Your part is a stub axle at a robot's waist. The torso bows 10° each way about it, with a drive on the far side doing the work.

Measure from the outer face of the torso's side plate, inward. The plate is 8 mm thick, with a 28 mm bore and four M4 threads on a 40 mm circle. A ball bearing, 25 × 37 × 7 mm, sits in the neighbouring bracket and lies from 10 to 17 mm. Its inner ring must be located endwise by your part, which may touch nothing beyond 28.8 mm in diameter there. The ring is bonded on with a compound that warmth releases.

The pivot goes in from outside, after the side plate is in place. It carries up to 0.9 kN across its axis. We build 100 robots a year, with one pivot each.

Fitting from outside gives the order of steps: a flange, then a spigot for the plate, then a smaller journal for the bearing. All are round about one axis, so it is turned, and only the four screw holes are drilled afterwards.

The spigot is 28 mm less 0.04 and 10 mm long. It passes the plate and bridges the 2 mm gap to the bearing. Its end is the shoulder for the inner ring, and at 28 mm it stays off the outer one. The journal is 25 mm less 0.04, for the bonding compound, and 7 mm long.

The load is small for this size. At the plate's inner face 0.9 kN × 5.5 mm = 5 N m gives under 5 MPa, so an 18 mm bore takes out the middle. 6061 would carry that too. I use 7075-T6 since its harder journal marks less when a ring is warmed and drawn off.

The flange is 50 mm across and 4 mm thick.

The model, in CadQuery:

```python
"""Waist pivot. z = 0 is the flange's underside, on the side plate's outer face; +z looks outward, so the bearing, 10 to 17 mm in, lies at z = -10 to -17."""

import cadquery as cq

PILOT_PLAY, GLUE_PLAY, LEAD_IN = 0.04, 0.04, 0.4  # on diameter: off a pilot's shaft, in a bonded seat; chamfer of every fit
BEARINGS = {"6805": (25, 37, 7)}  # bore, outside and width to ISO 15
FRAME_PLATE = 8

PIN_CIRCLE = 40


def pivot_profile():
    bore, _, width = BEARINGS["6805"]
    r, seat, c = (bore - GLUE_PLAY) / 2, (28 - PILOT_PLAY) / 2, LEAD_IN
    return [
        (9, 4),
        (24.5, 4),
        (25, 3.5),
        (25, 0),
        (seat, 0),
        (seat, c - FRAME_PLATE - 2),
        (seat - c, -FRAME_PLATE - 2),
        (r, -FRAME_PLATE - 2),
        (r, c - FRAME_PLATE - 2 - width),
        (r - c, -FRAME_PLATE - 2 - width),
        (9, -FRAME_PLATE - 2 - width),
    ]


def make_waist_pivot():
    return (
        cq.Workplane("XZ")
        .polyline(pivot_profile())
        .close()
        .revolve(360, (0, 0, 0), (0, 1, 0))
        .faces(">Z")
        .workplane(origin=(0, 0, 0))
        .polarArray(PIN_CIRCLE / 2, 45, 360, 4)
        .hole(4.5, 4.5)
    )


result = make_waist_pivot()
```
